Each of a patrol robot's two camera pods has a front frame with a round window opening. The camera is mounted to the back of that frame, so that both come out together. Design what joins them.

Datum: the opening's axis and the frame's flat back face, in mm.

- Frame: two M3 threads, 6 deep, 40 above the axis and 12 to either side.
- Camera: 42 wide, with its lens on the axis. Its flat top is 23 above the axis and has two M3 threads, 6 deep, on the middle line, 17.2 and 41.2 behind the frame.
- The pod is round inside, 114 across, with upright flats 94 apart.
- The camera weighs 0.16 kg. Kerbs shake it with 5 g, and the picture must stay aimed.
- Sealed, dry pod.
- Two per robot, 400 a year.

The two screw faces stand at a right angle, so one bent angle joins them: 1.5 mm 5052, 36 mm wide, laser-cut with a single bend. One leg lies on the camera's top and reaches 49 mm back, past the rear screw. The other rises 23 mm against the frame, and its upper corners stay well inside the round pod.

At 5 g the camera pulls with 0.16 × 49 = 8 N. Acting on the lens axis, 40 mm below the frame's screws, that makes 0.32 Nm. Across the two holes 29 mm of width remain, so the stress is about 29 MPa and nothing bends for good.

All four holes are 3.4 mm, which leaves a little play to centre the lens in the opening before the screws are tightened. Screws 6 mm long stop short of the threads' ends. The bracket is tumbled, so that its edges don't nick the leads, and anodised.

The model, in build123d:

```python
"""Camera bracket. x is forward and z up from the opening's axis; the frame's back face lies at x = 77.2."""

from math import atan2, degrees, tan
from build123d import *

SIDES = (1, -1)  # left, right
CUT = Mode.SUBTRACT
CLEAR = {2: 2.4, 3: 3.4, 4: 4.5, 5: 5.5, 6: 6.6, 8: 9, 10: 11}  # ISO 273 medium
THIN = 1.5
POD_FRONT = 86
POD_SPIGOT = 11
GASKET_GAP = 2.2
CAMERA_FOOT_SCREWS, CAMERA_SCREW_X, CAMERA_TOP = [(side * 12, 40) for side in SIDES], (36, 60), 23


def plan(z=0):
    """Sketch in x and y, extruded upward."""
    return Plane.XY.offset(z)


def flank(y=0):
    """Sketch in x and z, extruded toward -y."""
    return Plane.XZ.offset(-y)


def front(x=0):
    """Sketch in y and z, extruded forward."""
    return Plane.YZ.offset(x)


def boss(plane, d, depth, spots=((0, 0),), mode=Mode.ADD):
    with BuildSketch(plane) as sketch:
        with Locations(*spots):
            Circle(d / 2)
    extrude(sketch.sketch, depth, dir=plane.z_dir, mode=mode)


def holes(plane, d, depth, spots=((0, 0),)):
    boss(plane, d, depth, spots, CUT)


def folded(facets, thickness, inward, radius=None):
    """Bent sheet. Facets are the corner points of its flats on one face; each shares an edge, the bend, with an
    earlier one. The metal lies on the side of the first facet to which inward points."""
    radius = radius or thickness
    facets = [[Vector(p) for p in facet] for facet in facets]

    def normal(facet):
        return sum((a.cross(b) for a, b in sides(facet)), Vector()).normalized()

    def sides(facet):
        return list(zip(facet, facet[1:] + facet[:1]))

    def shared(k):
        return next(((j, m, n) for j in range(k) for m, (a, b) in enumerate(sides(facets[j]))
                     for n, (c, d) in enumerate(sides(facets[k])) if (a - d).length + (b - c).length < 0.01), None)

    if normal(facets[0]).dot(Vector(inward)) < 0:
        facets[0].reverse()
    setbacks, bends = [[0] * len(facet) for facet in facets], []
    for k in range(1, len(facets)):
        if not shared(k):
            facets[k].reverse()
        j, m, n = shared(k)
        a, b = sides(facets[j])[m]
        along = (b - a).normalized()
        angle = atan2(normal(facets[j]).cross(normal(facets[k])).dot(along), normal(facets[j]).dot(normal(facets[k])))
        reach = radius + thickness if angle < 0 else -radius
        setbacks[j][m] = setbacks[k][n] = abs(reach * tan(angle / 2))
        bends.append((j, m, k, n, along, angle, reach))
    solids, ends = [], []
    for facet, back in zip(facets, setbacks):
        up, ways, points = normal(facet), [(b - a).normalized() for a, b in sides(facet)], []
        for i, corner in enumerate(facet):
            turn = ways[i - 1].cross(ways[i]).dot(up)
            if abs(turn) > 1e-6:
                points.append([corner + (ways[i] * back[i - 1] - ways[i - 1] * back[i]) / turn])
            else:  # a flange ends within an edge: bend relief
                corner = corner + ways[i] * thickness * (1 if back[i - 1] else -1)
                points.append([corner + up.cross(ways[i]) * back[i - 1], corner + up.cross(ways[i]) * back[i]])
        ends.append([(a[-1], b[0]) for a, b in sides(points)])
        solids.append(Solid.extrude(Face(Wire.make_polygon([p for group in points for p in group])), up * thickness))
    for j, m, k, n, along, angle, reach in bends:
        (a, b), (d, c), up = ends[j][m], ends[k][n], normal(facets[j])
        a, b = a + along * max(0, (c - a).dot(along)), b + along * min(0, (d - b).dot(along))
        section = Face(Wire.make_polygon([a, b, b + up * thickness, a + up * thickness]))
        solids.append(Solid.revolve(section, abs(degrees(angle)), Axis(a + up * reach, along * angle)))
    add(solids[0].fuse(*solids[1:], tol=1e-4).clean())


def bent_strip(plane, line, width, thickness, radius=None):
    """Bent sheet of one section: the line lies in the plane, the metal to its left, the width to both sides."""
    facets = [[plane.from_local_coords((*p, w)) for p, w in ((a, -width / 2), (b, -width / 2), (b, width / 2), (a, width / 2))]
              for a, b in zip(line, line[1:])]
    folded(facets, thickness, plane.z_dir.cross(facets[0][1] - facets[0][0]), radius)


BEZEL_X = POD_FRONT + GASKET_GAP
BEZEL_BACK = BEZEL_X - POD_SPIGOT

with BuildPart() as bracket:
    bent_strip(flank(), [(CAMERA_SCREW_X[0] - 8, CAMERA_TOP), (BEZEL_BACK, CAMERA_TOP), (BEZEL_BACK, CAMERA_FOOT_SCREWS[0][1] + 6)], 36, THIN)
    holes(plan(CAMERA_TOP), CLEAR[3], THIN, [(x, 0) for x in CAMERA_SCREW_X])
    holes(front(BEZEL_BACK), CLEAR[3], -THIN, CAMERA_FOOT_SCREWS)

result = bracket.part
```
